- Holds a clear dome on the end of an underwater vehicle's hull, and carries one end of the skid below. Positions are from the hull's axis.
- Dome: flange 102.2 mm across and 4.5 mm thick; the dome leaves it at 97.3 mm diameter. A soft 92 mm O-ring lies beneath.
- Two M4 tie rods only, at radius 55 mm: one 32° above horizontal, the other opposite.
- Skid frame: two 6-32 screws, 57.2 mm below the axis and 16 mm apart. The frame's end is 9.5 mm high.
- Rods and screws are stainless and sit in nylon inserts, 5.4 mm across and 4.5 mm long.
- Worst load: about 360 N down on the two skid screws.
- Round lamps beside the front dome leave 54.5 mm to each side at axis height.
- Salt water; 600 a year.

Everything lies in one plane, so this is a flat plate: 6061-T6, laser-cut, drilled in a jig, tumbled and hard-anodised against salt water.

The plate is 4.76 mm thick. That is more than the inserts' 4.5 mm, so they can't stand proud and hold the ring off the dome. It also stiffens the ring between its only two rods.

The opening is 97.6 mm, which clears the dome by 0.15 mm all round and leaves 2.3 mm of bearing on the flange. The ring's outside is 106 mm. Two small ears carry the rod holes beyond it, so the whole ring need not grow.

A tab 50 mm wide reaches 63 mm below the axis. It covers the full height of the skid frame and leaves 3 mm of metal under the screw holes. All four holes are 5.5 mm, for one size of insert body.

The model, in CadQuery:

```python
"""Retaining ring, laid flat: the origin is on the hull's axis, which runs along z, and y is up on the vehicle, so heights named _Z are measured along y."""

import math
import cadquery as cq

SIDES = (1, -1)
DOME_R = 49
DOME_FLANGE = 4.5
DOME_SUNK = 1.5
DOME_PLAY = 0.3
RETAINER_D, RETAINER_T = 106, 4.76
HULL_ROD_R = 55
HULL_ROD_ANGLE = 32
INSERT_D = 5.4
FRAME_T = 9.53
FRAME_Z = -62
SKID_SCREW_Y = 8
SKID_SCREW_Z = FRAME_Z + FRAME_T / 2


def polar(radius, angle):
    return radius * math.cos(math.radians(angle)), radius * math.sin(math.radians(angle))


def dome_chord(radius, z):
    return 2 * math.sqrt(radius**2 - (z + DOME_SUNK) ** 2)


HULL_RODS = [polar(HULL_ROD_R, HULL_ROD_ANGLE + turn) for turn in (0, 180)]
SKID_SCREWS = [(s * SKID_SCREW_Y, SKID_SCREW_Z) for s in SIDES]

foot = (
    cq.Workplane("XY")
    .polyline([(-35, -38), (-25, -48), (-25, FRAME_Z - 1), (25, FRAME_Z - 1), (25, -48), (35, -38)])
    .close()
    .extrude(RETAINER_T)
    .edges("|Z").edges(">>Y[1]").fillet(6)
    .edges("|Z").edges("<Y").fillet(4)
)

ear = (
    cq.Workplane("XY")
    .polyline([polar(52, -16), (62.5, 0), polar(52, 16)])
    .close()
    .extrude(RETAINER_T)
    .edges("|Z").edges(">X").fillet(6)
)

ring = cq.Workplane("XY").circle(RETAINER_D / 2).extrude(RETAINER_T).union(foot)
for angle in (HULL_ROD_ANGLE, HULL_ROD_ANGLE + 180):
    ring = ring.union(ear.rotate((0, 0, 0), (0, 0, 1), angle))

bore = cq.Workplane("XY").circle((dome_chord(DOME_R, DOME_FLANGE) + DOME_PLAY) / 2).extrude(RETAINER_T)
holes = cq.Workplane("XY").pushPoints(HULL_RODS + SKID_SCREWS).circle((INSERT_D + 0.1) / 2).extrude(RETAINER_T)

result = ring.cut(bore).cut(holes)
```
